This plate carries a robot's vertical arm and its drive. Datum: inner edge, mid-height, back face; x outward, v up.

- Carriage edge behind x = 0 to 20: 6 mm dowels at x 10, v ±22; M8 threads at v ±60, ±84.
- Gearhead in front, axis x 87: 80 mm body, 60 mm spigot, four M6 threads on a 70 mm circle at 45°. Its 13 mm shaft collar must end level with the back face.
- Two guide blocks behind, x 192, v ±68: M4 threads 26 × 26, 5 mm deep.
- M8 × 1 switches at x 160, v −78, −58, 88.
- M4 threads: cover at x 192, v ±20, in front; buffer x 157 and cable tie x 106, underneath, 13 mm from the back.
- Arm load 525 N at x 172; twist about x 130 N m, arm tip 1.2 m below.

The twist settles the thickness. A plate 200 mm high and 13 mm thick would suit the gearhead's collar, but with a torsion constant of 0.15 × 10⁶ mm⁴ it would let the arm's tip swing over 6 mm. At 25 mm, with a pocket round the gearhead, the constant is 0.63 × 10⁶. The 155 mm between carriage and blocks then turns 1.2 mrad, about 1.5 mm at the tip.

The pocket is 12 mm deep and 92 mm high, open at the inner edge. It leaves the 13 mm that brings the collar level with the back, so the whole shaft is free for its pinion.

I mill the plate from 6061, 212 × 200 mm. The spigot's bore, the blocks' holes and the dowel holes are made in one set-up. The bore and the blocks' holes set the distance from pinion to rack, to within the screws' clearance. Screw heads for the carriage and blocks are counterbored from the front.

CAD program (CadQuery, mm):

```python
"""Drive plate."""

import math
import cadquery as cq

FOOT_T = 15
COLUMN_H = 255
FLANGE_T = 10
FLANGE_Z = FOOT_T + COLUMN_H
SUPPORT_Z = FLANGE_Z + 2 * FLANGE_T
SUPPORT_H = 125
TOP_T = 15
BEAM_H = 90
BEAM_Z = SUPPORT_Z + SUPPORT_H + TOP_T
STRIP_T = 10
DECK_Z = BEAM_Z + BEAM_H + STRIP_T
GUIDE_15_TOP, GUIDE_15_BX, GUIDE_15_BY, GUIDE_15_DEEP = 28, 26, 26, 5
GUIDE_20_TOP = 30
LIFT_GEAR_SPIGOT = 60
GEAR_BOLT = 35
SMALL_BUFFER_M, SMALL_BUFFER_STUD = 4, 10
TIE_T = 2
CARRIAGE_T = 15
CARRIAGE_Z = DECK_Z + GUIDE_20_TOP + CARRIAGE_T
KICK_X = 660
KICK_H = 200
KICK_Z = CARRIAGE_Z + KICK_H / 2
RECESS = 25
SADDLE_X = KICK_X - RECESS + GUIDE_15_TOP
SADDLE_Y0 = -593
SADDLE_T = 20
DRIVE_X1, DRIVE_T = 875, 25
DRIVE_RECESS_X, DRIVE_RECESS_V, DRIVE_RECESS_D, DRIVE_RECESS_R = 832, 46, 12, 8
DRIVE_SCREW_V, DRIVE_DOWEL_V = (60, 84), 22
LIFT_PINION_X = 750
LIFT_BLOCK_V = 68
LIFT_SWITCH_X, ARM_UP_Z, LIFT_SWITCH_Z = 823, 597, (763, 617)  # the lower limit faces the top stop's leg; arm-up and the upper limit face the flag
LIFT_BUFFER_X, BUFFER_Y, DRIVE_TIE_X = 820, -606, 769
COVER_T = 1.5
COVER_SCREW_V = 20
LIFT_RAIL_X = 855
PITCH = {4: 0.7}
CORE = {4: 3.3}
CLEAR = {4: 4.5, 6: 6.6, 8: 9}
COUNTERBORE = {4: 8, 8: 15}
PRESS = 0.02
SLIP = 0.03
LEAD_IN = 0.5
SIDES = (-1, 1)


def seat(part, plane, points, d):
    """A reamed or bored hole with its lead-in."""
    return part.copyWorkplane(plane).pushPoints(points).cskHole(d, d + 2 * LEAD_IN, 90)


def tap(part, plane, points, m, deep):
    """A blind thread, with the core hole two pitches deeper."""
    part = part.copyWorkplane(plane).pushPoints(points).hole(m, deep)
    return part.pushPoints(points).hole(CORE[m], deep + 2 * PITCH[m])


def thread_depth(m, length, grip):
    return math.ceil(length - grip + 1.5 * PITCH[m])


front = cq.Workplane("XZ", origin=(0, -DRIVE_T, 0))
recess_floor = cq.Workplane("XZ", origin=(0, DRIVE_RECESS_D - DRIVE_T, 0))
back = cq.Workplane("ZX")
underside = cq.Workplane(cq.Plane(origin=(0, BUFFER_Y - SADDLE_Y0, -KICK_H / 2), xDir=(1, 0, 0), normal=(0, 0, -1)))

pinion_x = LIFT_PINION_X - SADDLE_X
rail_x = LIFT_RAIL_X - SADDLE_X
drive_screws = [(SADDLE_T / 2, side * v) for side in SIDES for v in DRIVE_SCREW_V]
gear_offset = GEAR_BOLT / math.sqrt(2)
gear_screws = [(pinion_x + i * gear_offset, j * gear_offset) for i in SIDES for j in SIDES]
block_grip = 20 - GUIDE_15_DEEP + 0.5
block_screws = [
    (rail_x + i * GUIDE_15_BY / 2, side * LIFT_BLOCK_V + j * GUIDE_15_BX / 2)
    for side in SIDES for i in SIDES for j in SIDES
]
switches = [(LIFT_SWITCH_X - SADDLE_X, z - KICK_Z) for z in (ARM_UP_Z, *LIFT_SWITCH_Z)]

reach, v = DRIVE_RECESS_X - SADDLE_X, DRIVE_RECESS_V
plate = cq.Workplane("XY").box(DRIVE_X1 - SADDLE_X, DRIVE_T, KICK_H).translate(((DRIVE_X1 - SADDLE_X) / 2, -DRIVE_T / 2, 0))
recess = (
    cq.Workplane("XZ", origin=(0, -DRIVE_T, 0))
    .center(reach / 2, 0)
    .rect(reach, 2 * v)
    .extrude(-DRIVE_RECESS_D)
    .edges("|Y and >X")
    .fillet(DRIVE_RECESS_R)
)
plate = plate.cut(recess)

plate = seat(plate, recess_floor, [(pinion_x, 0)], LIFT_GEAR_SPIGOT + SLIP)
plate = seat(plate, back, [(side * DRIVE_DOWEL_V, SADDLE_T / 2) for side in SIDES], 6 - PRESS)
plate = (
    plate.copyWorkplane(front)
    .pushPoints(drive_screws)
    .cboreHole(CLEAR[8], COUNTERBORE[8], DRIVE_T - 16)
    .pushPoints(gear_screws)
    .hole(CLEAR[6])
    .pushPoints(block_screws)
    .cboreHole(CLEAR[4], COUNTERBORE[4], DRIVE_T - block_grip)
)
plate = tap(plate, front, [(rail_x, side * COVER_SCREW_V) for side in SIDES], 4, thread_depth(4, 10, COVER_T))
plate = tap(plate, underside, [(DRIVE_TIE_X - SADDLE_X, 0)], 4, thread_depth(4, 8, TIE_T))
plate = tap(plate, underside, [(LIFT_BUFFER_X - SADDLE_X, 0)], SMALL_BUFFER_M, SMALL_BUFFER_STUD + 2)
plate = plate.copyWorkplane(front).pushPoints(switches).hole(8)  # M8 x 1 for the switches

result = plate
```
